- Carries one corner of a floating table top on an air spring's diaphragm. Datum: the lower face, where the diaphragm lies.
- The top's underside rests 13.4 mm above the datum. A ring under it, bore 27 and 3.4 deep, locates the piston, which may be 2.5 mm off centre when the top is lowered on.
- The diaphragm is moulded for a 34 mm wall and a 2 mm lower corner. It has a 10 mm centre hole and a 3 mm deep bead around it, to be squeezed to 2.4.
- A retainer below clamps the diaphragm, with one M4 screw from underneath.
- Load: up to about 295 N in use, with the table's load off centre, and 554 N when overfilled to 4 bar.
- Quantity: 800 a year.

This is a round part with a modest load, so I turn it from 6061 bar and anodise it. Even 554 N on the head's end face, 22 mm across inside its chamfer, is only about 1.5 MPa; the shape follows from the fits.

The body is 34 mm with a smooth 2 mm radius where the rubber rolls. A 26 mm head stands 4 mm above it and enters the 27 mm ring with 0.5 mm to spare all round. Its 2 mm chamfer adds to that, so the ring finds the head from 2.5 mm off. The head is taller than the ring, so the top rests on its end face.

Below, a 10 mm spigot reaches down 2.4 mm. The retainer seats on it, metal to metal, which fixes the bead's squeeze at 20%. The M4 hole is blind, so air cannot leak up through the piston.

The part in FreeCAD (millimetres):

```python
"""Piston."""

import FreeCAD as App
import Part
from FreeCAD import Vector

PLATE = 3.42
SHEET = 2.28
M4 = (4, 0.7, 3.3)
M4_TAPPED = 8
M4_DRILLED = 10
EDGE = 0.5  # chamfer on turned edges
HEIGHT = 60
UNDER = HEIGHT - PLATE
FOOT_H = 5
FLOOR = FOOT_H + SHEET
TANK_H = 18.5
PARTITION = 3.5
CHAMBER_H = 10.5
SHOULDER = TANK_H + PARTITION
BODY_H = SHOULDER + CHAMBER_H
GROOVE_H = 2.4
PISTON_D, PISTON_R, HEAD_D, HEAD_H, HEAD_LEAD, SPIGOT_D = 34, 2, 26, 4, 2, 10
BODY_Z = FLOOR + PLATE
SEAT_Z = BODY_Z + BODY_H
PISTON_H = UNDER - SEAT_Z
FLIP = App.Rotation(Vector(1, 0, 0), 180)
DOWN = Vector(0, 0, -1)


def tapped_hole(thread, tapped, drilled):
    """The room of a blind tapped hole, from z = 0 down."""
    hole = Part.makeCylinder(thread[0] / 2, tapped, Vector(0, 0, 0), DOWN)
    drill = Part.makeCylinder(thread[2] / 2, drilled, Vector(0, 0, 0), DOWN)
    return hole.fuse(drill).removeSplitter()


def edges_at(shape, z):
    """The edges centred at height z."""
    return [e for e in shape.Edges if abs(e.CenterOfMass.z - z) < 1e-6]


piston = Part.makeCylinder(PISTON_D / 2, PISTON_H - HEAD_H)
piston = piston.makeFillet(PISTON_R, edges_at(piston, 0))
piston = piston.makeChamfer(EDGE, edges_at(piston, PISTON_H - HEAD_H))
head = Part.makeCylinder(HEAD_D / 2, PISTON_H)
head = head.makeChamfer(HEAD_LEAD, edges_at(head, PISTON_H))
spigot = Part.makeCylinder(SPIGOT_D / 2, GROOVE_H, Vector(0, 0, 0), DOWN)  # the retainer seats on this
piston = piston.fuse(head).removeSplitter().fuse(spigot).removeSplitter()

place = App.Placement(Vector(0, 0, -GROOVE_H), FLIP)
hole = tapped_hole(M4, M4_TAPPED, M4_DRILLED).transformed(place.toMatrix())
piston = piston.cut(hole)

result = piston
Part.show(result)
```
